- Two per machine, 40 a year: the hub joins a track sprocket to its drive shaft on a rubber-tracked robot.
- Datum: the outer face of the shaft's outer bearing, measured outward along the shaft.
- Shaft: 24.04 mm across, ending at 53 mm, with an 8 x 7 x 50 mm key centred at 26 mm and an M8 thread in its end for a 32 mm washer.
- The bearing's inner ring is 32 mm across. The housing round it is 62 mm across and does not turn.
- Sprocket: 15 mm thick, inner face at 24.5 mm, bore 44.3 mm, six M8 screws on a 68 mm circle. It wears out and must come off alone.
- Torque: 70 N m, 140 N m at peak, in both directions.
- The track's guide horns pass at 72 mm radius.
- Mud, water and grit.

Torque reverses at every turn of the machine, so a loose key would soon hammer its slot. The bore is therefore 24.00 mm and shrinks onto the 24.04 mm shaft. With a 44 mm outside diameter the fit presses at about 120 MPa. At a friction of 0.12 that holds several times the 140 N m peak, and the key only backs it up.

C45 turned from bar suits a round part like this. The keyway, 3.3 mm deep, is broached through.

A flange 84 mm across and 10 mm thick takes the sprocket's six screws in tapped holes. At peak torque each carries 140,000 / 34 / 6 = 690 N. The 44 mm barrel beyond it centres the sprocket, which comes off outward while the hub stays on.

At the inner end only a 30 mm boss touches the bearing's inner ring. The rest stands 1.5 mm back from the still housing. The hub ends at 54 mm, 1 mm past the shaft, so the end washer clamps the hub and not the shaft.

The part in FreeCAD (millimetres):

```python
"""Sprocket hub. z runs outward along the shaft from the hull's side; the bearing's outer face, the brief's datum, is at z = 51."""

import math
import FreeCAD as App
import Part
from FreeCAD import Vector

GAUGE = 506
HULL_HALF = 170
LEAD_IN = 0.5                            # chamfer of a seat
B6005_WIDTH = 12

DRIVE_SPAN = (13, 39)
SHAFT_ENDS = (-84, 104)
HUB_BORE = 24
KEY = 8
KEYWAY_DEPTH = 3.3
SPROCKET_THICK, HUB_D = 15, 44           # the teeth guide the track within 4.5 mm, half its gap to the hull
SPROCKET_PCD, SPROCKET_HOLES, SPROCKET_HOLE_D = 68, 6, 8
FLANGE_R, FLANGE_THICK = 42, 10
EDGE, END_EDGE, FILLET = 0.5, 1, 2
SPROCKET_AT = GAUGE / 2 - HULL_HALF - SPROCKET_THICK / 2
HOUSING_END = DRIVE_SPAN[1] + B6005_WIDTH
HUB_END = SHAFT_ENDS[1] + 1


def make_sprocket_hub():
    bore_r, hub_r = HUB_BORE / 2, HUB_D / 2
    flange_z = SPROCKET_AT - FLANGE_THICK

    # Half section as (r, z), from the flange's fillet round to the fillet again
    section = [
        (hub_r + FILLET, flange_z),
        (FLANGE_R - EDGE, flange_z),
        (FLANGE_R, flange_z + EDGE),
        (FLANGE_R, SPROCKET_AT - EDGE),
        (FLANGE_R - EDGE, SPROCKET_AT),
        (hub_r, SPROCKET_AT),
        (hub_r, HUB_END - END_EDGE),
        (hub_r - END_EDGE, HUB_END),
        (bore_r + LEAD_IN, HUB_END),
        (bore_r, HUB_END - LEAD_IN),
        (bore_r, HOUSING_END + LEAD_IN),
        (bore_r + LEAD_IN, HOUSING_END),
        (15, HOUSING_END),
        (15, HOUSING_END + 1.5),
        (hub_r - EDGE, HOUSING_END + 1.5),
        (hub_r, HOUSING_END + 1.5 + EDGE),
        (hub_r, flange_z - FILLET),
    ]
    points = [Vector(r, 0, z) for r, z in section]
    bulge = FILLET * (1 - math.sqrt(0.5))
    fillet = Part.Arc(points[-1], Vector(hub_r + bulge, 0, flange_z - bulge), points[0]).toShape()
    profile = Part.Face(Part.Wire(Part.makePolygon(points).Edges + [fillet]))
    hub = profile.revolve(Vector(0, 0, 0), Vector(0, 0, 1), 360)

    keyway = Part.makeBox(bore_r + KEYWAY_DEPTH, KEY, HUB_END - HOUSING_END, Vector(0, -KEY / 2, HOUSING_END))
    hub = hub.cut(keyway)

    for k in range(SPROCKET_HOLES):
        angle = math.radians(k * 360 / SPROCKET_HOLES)
        base = Vector(SPROCKET_PCD / 2 * math.cos(angle), SPROCKET_PCD / 2 * math.sin(angle), flange_z - 1)
        hub = hub.cut(Part.makeCylinder(SPROCKET_HOLE_D / 2, FLANGE_THICK + 2, base))
    return hub


result = make_sprocket_hub()
Part.show(result)
```
